Compressed air at 5 bar locks an indexing table's spindle by pressing a pack of thin brake plates together. This part turns the air pressure into that force. Distances run forward from the housing's rear face.
- Housing: 156 mm bore. An O-ring of 3 mm cord sits in its wall at 12 mm. Air enters at the wall, at about 6 mm.
- Rear plate: inner face at 4 mm, which ends the return stroke. Its 62 mm hub is cylindrical up to 11.5 mm.
- Brake plates: first face at 19.25 mm, to be pressed between 126 and 138 mm diameter. Stroke 1 mm.
- Screw heads on a 147.5 mm circle stand 2.2 mm out of the plates toward the part. Five return springs, 7.2 mm in diameter, push on it on the same circle.
- A 78 mm ring turns with the spindle, its rear face at 15 mm.
- Force before springs and seals: at least 7.9 kN.
- 400 a year.

The space between bore and hub gives π/4 × (156² − 62²) = 16,090 mm², so 5 bar makes 8.0 kN. The piston fills it as a ring, turned from C45.

A raised 80 mm face, 0.5 mm high, meets the rear plate. Outside it a gap stays open, and the edge there is turned down to 152 mm, so air reaches the back at once.

In front, a nose of 126 to 138 mm presses only the friction ring. It is 4 mm long, which keeps the piston 4 − 2.2 − 1 = 0.8 mm off the screw heads at full stroke. The step round it is the seat for the return springs. Inside the nose the piston is hollowed to a web of 8.5 mm, 1.5 mm clear of the turning ring at full stroke.

The inner O-ring sits in a 2.6 mm deep groove, which squeezes its 3 mm cord by only about 12%, as it slides. The front edge tapers to 154.5 mm to slip through the housing's O-ring.

CAD program (FreeCAD, mm):

```python
"""Clamp piston. z runs forward from its raised rear face, which rests 4 mm in front of the housing's rear face."""

import FreeCAD as App
import Part
from FreeCAD import Vector

RUN = 0.08
EDGE = 0.5
GLAND_W = 4


class LeadIn(tuple):
    """A step (d, long) of a turned piece that tapers off to d, for a seal to pass."""


SPINDLE_X = 23
CLAMP_BORE = 156
HUB_D = 62
SPIGOT_X = 4
FRICTION_ID = 126
FRICTION_OD = 138
DISCS, BRAKE_T, BRAKE_GAP, SLIDING_H = 2, 0.5, 0.25, 2.6  # sliding O-rings are squeezed less
SPACER_T = BRAKE_T + 2 * BRAKE_GAP
PACK_PITCH, ANVIL_X = BRAKE_T + SPACER_T, SPINDLE_X - SPACER_T + BRAKE_GAP  # the anvil is the housing's friction face
PACK_X = ANVIL_X - DISCS * PACK_PITCH
PISTON_NOSE = 4
PISTON_WEB = 8.5
PISTON_L = PACK_X - SPIGOT_X
PISTON_OUT = [(80, 0.5), (CLAMP_BORE - 4, 3.5), (CLAMP_BORE - RUN, PISTON_L - PISTON_NOSE - 5.5), LeadIn((CLAMP_BORE - 1.5, 1.5)), (FRICTION_OD, PISTON_NOSE)]
PISTON_IN = [(HUB_D, PISTON_WEB), (FRICTION_ID, PISTON_L - PISTON_WEB)]
PISTON_GROOVE = (1.8, GLAND_W, HUB_D + 2 * SLIDING_H)  # z, width, root


def contour(steps, side=1, z=0):
    """The (radius, z) line of a stepped outside (side 1) or bore (side -1), with its edges broken."""
    points = []
    for before, step, after in zip([None, *steps], steps, [*steps[1:], None]):
        r, long = step[0] / 2, step[1]
        first, last = (long > 2 * EDGE and (not other or type(other) is tuple and side * (r - other[0] / 2) > EDGE) for other in (before, after))
        if type(step) is LeadIn:
            points += [(r, z if first else z + long)]
        else:
            points += [(r - side * EDGE, z), (r, z + EDGE)] if first else [(r, z)]
            points += [(r, z + long - EDGE), (r - side * EDGE, z + long)] if last else [(r, z + long)]
        z += long
    return points


def half_section(outside, inside):
    """The face that a turned piece is revolved from."""
    points = [Vector(r, 0, z) for r, z in contour(outside, 1) + contour(inside, -1)[::-1]]
    return Part.Face(Part.makePolygon(points + points[:1]))


piston = half_section(PISTON_OUT, PISTON_IN).revolve(Vector(0, 0, 0), Vector(0, 0, 1), 360)
groove_z, groove_width, groove_root = PISTON_GROOVE
piston = piston.cut(Part.makeCylinder(groove_root / 2, groove_width, Vector(0, 0, groove_z)))

result = piston
Part.show(result)
```
